A delivery robot's curved door hangs from an arm that turns about an upright axis. This fixed part, standing on a level plate, carries the arm's bearings. Heights are from the plate's top face.

- Plate: 4 mm aluminium with a 10 mm hole on the axis.
- Two 6001 ball bearings, 12 mm bore, each 8 mm wide, stacked from 9 to 25 mm. Their inner rings are 17 mm across outside and must be clamped; the outer rings turn.
- The hub round the bearings has an underside 6 mm up with a 24 mm hole.
- One M5 bolt on the axis, with 15 mm washers under the plate and above the bearings, holds the stack.
- Load: a guest leans on the door with 50 N, 199 mm from the axis, which tilts the bearings with 10 N m.
- The door turns 90 degrees at each delivery.

Make 2,000 a year.

Every surface is round about one axis, so the part is turned from free-cutting steel, with the bearing seat and bore in one chucking.

From below, a 9.9 mm spigot centres it in the plate. It is 3.5 mm long, half a millimetre short of the far side, so the washer pulls on the plate and not on the spigot. A 24 mm flange, 4 mm high, stands on the plate and stays 2 mm under the hub. To hold against 10 N m at its rim it needs 10 / 0.012 = 830 N of clamping, which an M5 bolt gives several times over.

Above it, a 16 mm shoulder lifts the bearings to 9 mm. It is smaller than the 17 mm inner ring, so it never rubs on the part that turns. The 12 mm seat ends at 24.5 mm, half a millimetre below the bearings' top, so the upper washer clamps the rings.

Round the 5.5 mm bore the seat has 162 mm³, and 10 N m gives 62 MPa.

CAD program (build123d, mm):

```python
"""Pivot post."""

from build123d import *

WALL = 3
DECK_Z = 222
DECK_T = 4
DECK_TOP = DECK_Z + DECK_T
UPRIGHT = 322
FLOOR_Z = DECK_TOP + UPRIGHT
FLOOR_TOP = FLOOR_Z + DECK_T
TOP_Z = FLOOR_TOP + UPRIGHT
TOP_TOP = TOP_Z + DECK_T
DOME_Z = 852
DOME_R = 58
DOOR_TOP = DOME_Z + DOME_R
ARM_T = 4
ARM_Z = DOOR_TOP - WALL - ARM_T
BEARING = (12, 17.1, 28, 8)  # 6001: bore, inner ring, outside, width
BEARING_Z = ARM_Z - 2 * BEARING[3]
PIVOT_D, PIVOT_SPIGOT, PIVOT_SHOULDER, PIVOT_BORE = 24, 10, 16, 5.5
EDGE = 0.5  # lead-in chamfer
BOTTOM = (Align.CENTER, Align.CENTER, Align.MIN)
PIVOT_STEPS = ((PIVOT_SPIGOT - 0.1, 0.5 - DECK_T, 0), (PIVOT_D, 0, 4), (PIVOT_SHOULDER, 4, BEARING_Z - TOP_TOP), (BEARING[0], BEARING_Z - TOP_TOP, ARM_Z - TOP_TOP - 0.5))  # diameter, from, to

with BuildPart() as post:
    for d, z0, z1 in PIVOT_STEPS:
        with Locations((0, 0, z0)):
            Cylinder(d / 2, z1 - z0, align=BOTTOM)
    ends = post.edges().filter_by(GeomType.CIRCLE).sort_by(Axis.Z)
    chamfer([ends[0], ends[-1]], EDGE)
    Hole(PIVOT_BORE / 2)

result = post.part
```
